- Keeps the inner rings of two ball bearings apart on a steering shaft, so that the shaft's end screw can be pulled tight.
- The bearing seats in the housing leave 56 mm between the rings.
- Inner rings: 20 mm bore, 27 mm across the shoulder.
- The shaft is 19.98 mm and comes in last, from below and unseen, with a 0.5 mm chamfer on its end.
- The housing's bore round the spacer is 36 mm and stands still while the spacer turns.
- Clamping force: up to 6 kN along the axis.
- One a year.

Without a solid path between the inner rings, the 6 kN of the screw would go through the balls. A sleeve of 26 mm outside and 20.3 mm bore bears on the inner rings only. Its section of 207 mm² sees 29 MPa, so 6061 will do.

The length has to match the housing as bored, so the second end is faced to the measured distance between the seats, 56 mm nominal.

The remaining problem is assembly. Once both bearings are in, a plain sleeve would drop to the side of the 36 mm bore and block the shaft. A collar 35.2 mm across and 6 mm long, at the middle, lets it drop by only 0.4 mm. The chamfer and the slack in the bore together catch about 0.65 mm, so the shaft finds its way. In use the shaft centres the spacer, and the collar runs clear.

The model, in build123d:

```python
"""Steering spacer."""

from functools import cache
from build123d import *

DECK_Z = 320
COLUMN_Z = 240
STEER_D = 20
STEER_BEARING_W = 12


def turned(*profile, mode=Mode.ADD):
    """Revolves (radius, z) points about z."""
    with BuildSketch(Plane.XZ) as s:
        Polygon(*profile, align=None)
    revolve(s.sketch, Axis.Z, mode=mode)


def sleeve(profile, bore):
    turned((bore / 2, profile[0][1]), *profile, (bore / 2, profile[-1][1]))


COLUMN_SEAT = DECK_Z - COLUMN_Z
SPACER_L, SPACER_BORE = COLUMN_SEAT - 2 * STEER_BEARING_W, STEER_D + 0.3
SPACER_PROFILE = [(13, 0), (13, 25), (17.6, 25), (17.6, SPACER_L - 25), (13, SPACER_L - 25), (13, SPACER_L)]


@cache
def make_steering_spacer():  # takes the end screw's pull past the balls; its collar centres it for the shaft
    with BuildPart() as p:
        sleeve(SPACER_PROFILE, SPACER_BORE)
    return p.part


result = make_steering_spacer()
```
